The hinged front jaw of a phone holder is hard PC-ABS. Your part frames it and is what touches the phone's glass.

Measured from the hinge axis and the jaw's middle:
- Jaw: a frame 48.2 mm wide and 17.65 high, its front face 4.3 ahead of the axis and its back face 3.2 ahead. On its front stands a panel 41.4 wide, arched to 16.5 high, which stays visible. At the hinge its round hub ends, 6.8 in diameter and 50.5 across, stay bare to run against the ears.
- Phone: with the jaw stood upright, the thinnest one's glass is 2.2 ahead of the axis at 16.5 up, and leans 17° forward of the jaw. Contact should be there, at 10 to 14 N, without scratching.
- Phones are pushed in from above while the jaw is shut.
- Room: 50.8 mm between steel ears at the hinge; a deck 5.7 below the axis.

It must not peel when phones are pushed past it thousands of times. One for each of 50,000 docks a year.

Glass calls for a soft, grippy face, and repeated rubbing calls for a bond rather than a glued strip. TPE is therefore moulded straight over the finished jaw, where it bonds to the PC-ABS and wraps the frame's edges.

In front it shows as a border 4 mm wide at the sides and about 2 at the top, with a groove left round the panel, 0.4 mm wide at the sides and 0.9 at the top. The skin over the frame is 1 mm thick in front and at the sides and 1.65 at the top, which makes the border 50.2 wide and 19.3 high, and 5.3 in radius at the hinge. The jaw's hub ends stand 0.15 proud of it on each side, and keep it off the ears.

Behind the panel it runs on as a grip face from 10 mm up. A low ridge at 16.5 stands nearly 1 mm off the jaw, so the force lands at a known height. Above the ridge the face slopes away at 36° to the jaw, which is 19° to the thinnest phone's glass, and gives a phone an opening to enter by.

CAD program (build123d, mm):

```python
"""Flap border."""

from functools import cache
from math import cos, radians, sin, sqrt, tan
from build123d import *

cradle_lean, flap_lean = 5, 22
barrel_r, leaf_t = 5.3, 2.8
bare_r, panel_y, panel_z = 5.1, -5.35, 1.3  # the barrel between the borders; the panel's face and its lower edge
pip_x, pip_d = -9.5, 0.7  # in the barrel's underside
trough_r, leaf_back = 4.0, -3.2
flap_arch = (25.1, 19.3, 44, 4)  # half width, height, arch radius, corner radius
groove_arch = (21.1, 17.4, 35.5, 3.4)
panel_arch = (20.7, 16.5, 36.5, 3)
skin, grip_z = 1.0, 10  # of the soft border over the flap's frame, and where its grip face starts
ridge_z, lead_in = 16.5, 36  # the grip face presses along a ridge, and slopes away above it to let the telephone in
cap_x, cap_r = 25.25, 3.4
hub_x, arm_x, arm_l = 19.5, -17.5, 7.9  # the left hub is wider, and carries the arm that the spring presses
slot_back = 9.7
knuckle_r = 3.7
coil_wire = 1.3
coil_r = 2.6
coil_legs = (10, 6.9)
coil_angles = (90, 314)
phone_t = 7
UP = (Align.CENTER, Align.CENTER, Align.MIN)


def rise(length, angle):
    return length * tan(radians(angle))


def polar(r, angle):
    return r * cos(radians(angle)), r * sin(radians(angle))


def outline(plane, *points):
    """A closed outline; a third number rounds that corner."""
    with BuildSketch(plane) as s:
        Polygon(*[p[:2] for p in points], align=None)
        for x, y, r in (p for p in points if len(p) > 2):
            fillet(s.vertices().sort_by_distance((x, y, 0))[0], r)
    return s.sketch


def arch(half, height, radius, corner, bottom=-10, inset=0):
    """A jaw's outline in XZ: straight sides under an arch."""
    with BuildSketch(Plane.XZ) as s:
        with Locations((0, height - radius)):
            Circle(radius - inset)
        with Locations((0, bottom)):
            Rectangle(2 * (half - inset), 2 * height, align=(Align.CENTER, Align.MIN), mode=Mode.INTERSECT)
        fillet([v for v in s.vertices() if v.Y > bottom + 1 and abs(v.X) > half - inset - 0.01], corner - inset)
    return s.sketch


def along_x(d, x0, x1, mode=Mode.ADD):
    """A round bar or bore on the hinge's axis."""
    with Locations((x0, 0, 0)):
        Cylinder(d / 2, x1 - x0, rotation=(0, 90, 0), align=UP, mode=mode)


ridge_y = (slot_back - phone_t - ridge_z * sin(radians(flap_lean - cradle_lean))) / cos(radians(flap_lean - cradle_lean))
toe = Vector(0, *polar(coil_r, coil_angles[1])) + Vector(0, *polar(coil_legs[1], coil_angles[1] + 90))
arm_top = toe.Z - coil_wire / 2


def leaf_side(r, back, blend):
    """The flap seen from its end: a barrel, and a leaf flush with its front."""
    with BuildSketch(Plane.YZ) as s:
        Circle(r)
        with Locations((-r, 0)):
            Rectangle(r + back, 25, align=(Align.MIN, Align.MIN))
        fillet(s.vertices().sort_by_distance((back, sqrt(r * r - back * back), 0))[0], blend)
    return s.sketch


def mouth(inset):
    """What the lead-in takes off the back of the flap's crown."""
    y = lambda z: ridge_y - inset - rise(z - ridge_z, lead_in)
    return outline(Plane.YZ, (y(14), 14), (5, 14), (5, 22), (y(22), 22))


def trough():
    """The barrel's hollow between the hubs."""
    with BuildPart() as p:
        with BuildSketch(Plane.YZ):
            Circle(trough_r)
            with Locations((leaf_back, 0)):
                Rectangle(12, 25, align=(Align.MIN, Align.MIN))
            Rectangle(9, 14, align=(Align.MIN, Align.CENTER))
        extrude(amount=hub_x + 1, both=True)
        end = lambda y: hub_x + rise(y, 0.6)
        extrude(outline(Plane.XY, (-end(-6), -6), (end(-6), -6), (end(10), 10), (-end(10), 10)), 30, both=True, mode=Mode.INTERSECT)
    return p.part


def spring_arm():
    """Widens the left hub, and reaches back under the spring's toe."""
    outer = -panel_arch[0]
    with BuildPart() as p:
        with BuildSketch(Plane.YZ.offset(outer)):
            Circle(knuckle_r)
            Polygon((0, knuckle_r), (leaf_back - 0.3, knuckle_r + 0.04), (-4.5, 0), (-3, -3.3), (0, -4.5), align=None)
            Polygon((0, 0), polar(knuckle_r, -51), (arm_l, arm_top - 0.9), (arm_l, arm_top - 0.01), (0, arm_top + 0.06), align=None)
        extrude(amount=arm_x - outer)
        extrude(outline(Plane.XY, (outer, -6), (arm_x, -6), (arm_x - rise(16, 0.6), 10), (outer + rise(16, 0.6), 10)), 10, both=True, mode=Mode.INTERSECT)
        chamfer(p.edges().filter_by(Axis.Y, tolerance=1.5).sort_by_distance((arm_x, arm_l - 2, arm_top))[0], 0.5)
    return p.part


@cache
def flap_blank():
    """The flap before its pin holes: the grey panel over the barrel, and the frame that the border grips."""
    with BuildPart() as p:
        with BuildSketch(Plane.YZ):
            Circle(bare_r)
            Rectangle(8, 14, align=(Align.MIN, Align.CENTER), mode=Mode.SUBTRACT)
            with Locations((leaf_back, 0)):
                Rectangle(8, 8, align=(Align.MIN, Align.MIN), mode=Mode.SUBTRACT)
                Rectangle(bare_r + leaf_back, panel_z + 1, align=(Align.MAX, Align.MIN))
        extrude(amount=panel_arch[0], both=True)
        with BuildPart() as panel:
            extrude(Pos(0, leaf_back, 0) * arch(*panel_arch, bottom=panel_z), leaf_back - panel_y, dir=(0, -1, 0))
            fillet(panel.faces().sort_by(Axis.Y)[0].edges().filter_by(lambda e: e.center().Z > panel_z + 0.1), 0.4)
        with BuildPart():
            extrude(leaf_side(barrel_r - skin, leaf_back, 2), 30, both=True)
            extrude(arch(*flap_arch, inset=skin), 10, both=True, mode=Mode.INTERSECT)
            extrude(mouth(0.7), 30, both=True, mode=Mode.SUBTRACT)
            with Locations((0, 0, groove_arch[1] + 0.25)):
                Box(60, 20, 5, align=UP, mode=Mode.SUBTRACT)
        along_x(2 * cap_r, -cap_x, cap_x)
        add(trough(), mode=Mode.SUBTRACT)
        add(spring_arm())
        with Locations((pip_x, *polar(bare_r + 0.15, 255))):
            Sphere(pip_d / 2, mode=Mode.SUBTRACT)
    return p.part


@cache
def flap_envelope():
    with BuildPart() as p:
        extrude(leaf_side(barrel_r, leaf_t - barrel_r, 4), 30, both=True)
        extrude(arch(*flap_arch), 10, both=True, mode=Mode.INTERSECT)
        fillet([e for e in p.edges() if abs(e.center().X) > flap_arch[0] - 0.01 and e.geom_type == GeomType.CIRCLE and e.center().Z < 0], 0.9)
        with BuildPart():  # the ridge
            extrude(outline(Plane.YZ, (leaf_back, ridge_z - 4), (ridge_y, ridge_z - 1), (ridge_y, ridge_z + 1), (leaf_back, ridge_z + 1)), 30, both=True)
            extrude(arch(*flap_arch, inset=skin), 10, both=True, mode=Mode.INTERSECT)
        extrude(mouth(0), 30, both=True, mode=Mode.SUBTRACT)
    return p.part


def border_window():
    """Where the border leaves the panel and the barrel bare; behind the panel it runs on as the grip face."""
    with BuildPart() as p:
        extrude(arch(*groove_arch), 10, both=True)
        with Locations((0, leaf_back - 0.5, grip_z)):
            Box(60, 20, 20, align=(Align.CENTER, Align.MIN, Align.MIN), mode=Mode.SUBTRACT)
    return p.part


with BuildPart() as p:
    add(flap_envelope())
    add(border_window(), mode=Mode.SUBTRACT)
    add(flap_blank(), mode=Mode.SUBTRACT)

result = p.part
```
